Each end of a lid's gas spring pivots on a pin, which must come out again when the spring is replaced.

- Fork: 12 mm wide over two cheeks of 2.8 mm, with 6 mm holes
- Lug between the cheeks: 6 mm thick, 6 mm hole
- Load: 310 N across the pin, while the fork swings up to 61° on the lug
- Room: with the lid shut, the upper pin lies in a deck slot 20 mm wide, with the fork in its middle
- Fitted from one side by hand, inside the assembled machine
- Occasional splashes of water or ethanol at the deck slot
- 600 a year

A plain pin with a head at one end and a clip at the other goes in from one side and comes out without force. The shank is 5.94 mm, which turns freely in the 6 mm holes.

Each cheek carries 155 N. Bending in the middle is 155 × (4.6 − 1.5) = 480 N mm, and over a section modulus of 20.6 mm³ that gives 23 MPa. Strength is therefore no issue, and I choose stainless 303 because it turns easily and stands splashes.

The deck slot limits the length, as only 4 mm is free on either side of the fork. The head is 9 mm across and just 1.5 mm thick. The groove for a DIN 6799 size 4 clip starts 12.3 mm from the head, which leaves the fork 0.3 mm of play. The tail ends 2.55 mm beyond the fork, so 1.45 mm stays free.

A 0.4 mm chamfer leads the pin into the holes.

CAD program (CadQuery, mm):

```python
"""Strut pin."""

import cadquery as cq

FORK = 12
PIN_D = 6


def pin_profile(grip):
    """The shank of a headed pin, with a groove for a DIN 6799 4 clip."""
    r, z = PIN_D / 2 - 0.03, grip + 0.3
    return [(r - 0.4, z + 2.25), (r, z + 1.85), (r, z + 0.75), (2, z + 0.75), (2, z), (r, z), (r, 0)]


profile = pin_profile(FORK) + [(4.5, 0), (4.5, -1.5)]

result = (
    cq.Workplane("XZ")
    .polyline([(0, profile[0][1]), *profile, (0, profile[-1][1])])
    .close()
    .revolve(360, (0, 0), (0, 1))
)
```
